Two M12 class 12.9 screws, 30 apart, clamp a top jaw to its carrier on a lathe chuck. This piece takes their threads inside the carrier, and keeps the two jaws in line.

Heights are from the underside of the carrier's slot lips.

- Carrier slot: 16 wide through the lips; below them 24 wide and 8.5 deep, with 3 mm chamfers in the floor's corners; 73.5 long, open at both ends.
- Top jaw's slot: 16 wide, its floor 17.1 up.
- Screw ends: 4.9 below the lips.
- Load: about 50 kN from each tightened screw.
- The piece must stay wholly inside the carrier while the jaw is reset over 20 mm.
- Coolant and swarf; often slid by hand.
- 1,200 a year.

The lips are gripped over narrow strips, so this needs hard, tough steel: 42CrMo4, milled from flat bar, hardened, tempered and blackened, with the neck ground.

The length is 52. In a 73.5 slot that leaves 21.5 for resetting and still puts 11 beyond each screw's centre. The head is 23 wide, so 3.5 bears under each lip: 100 kN on 364 mm² is 275 MPa. At 7.5 thick it bends at about 180 MPa and has 1 mm free below. Its foot is chamfered to match the slot's corners.

The neck is 15.96 wide, with 0.04 of play in both slots. It rises 16.5, which leaves 0.6 under the top jaw's slot floor, so the screws pull on the lips and nothing bottoms. The threads run right through and hold 21 mm of each screw. Lead-ins at the neck's four corners help it into the slot.

CAD program (CadQuery, mm):

```python
"""T-nut. Its shoulders are z = 0."""

import cadquery as cq

FIT = 0.04  # running play of ground faces
EDGE = 0.5  # small chamfers
LEAD = 1  # lead-in chamfers
SLOT_W = 16
TEE_CHAMFER = 3
SCREW_PITCH = 30
JAW_SCREW = (12, 35)
TNUT_L, TNUT_W, TNUT_HEAD, TNUT_H = 52, 23, 7.5, 24


def both_sides(half):
    """A symmetric outline from its right half."""
    return half + [(-u, v) for u, v in reversed(half)]


neck, head, top = (SLOT_W - FIT) / 2, TNUT_W / 2, TNUT_H - TNUT_HEAD
nut = (
    cq.Workplane("YZ")
    .polyline(both_sides([(head - TEE_CHAMFER, -TNUT_HEAD), (head, TEE_CHAMFER - TNUT_HEAD), (head, 0), (neck, 0),
                          (neck, top - EDGE), (neck - EDGE, top)]))
    .close()
    .extrude(TNUT_L / 2, both=True)
)
# lead-ins at the neck's four corners
leads = cq.Workplane("XY").rarray(TNUT_L, 2 * neck, 2, 2).polygon(4, 2 * LEAD).extrude(top)
nut = (
    nut.cut(leads)
    .faces(">Z")
    .workplane(origin=(0, 0, 0))
    .rarray(SCREW_PITCH, 1, 2, 1)
    .hole(JAW_SCREW[0])
)

result = nut
```
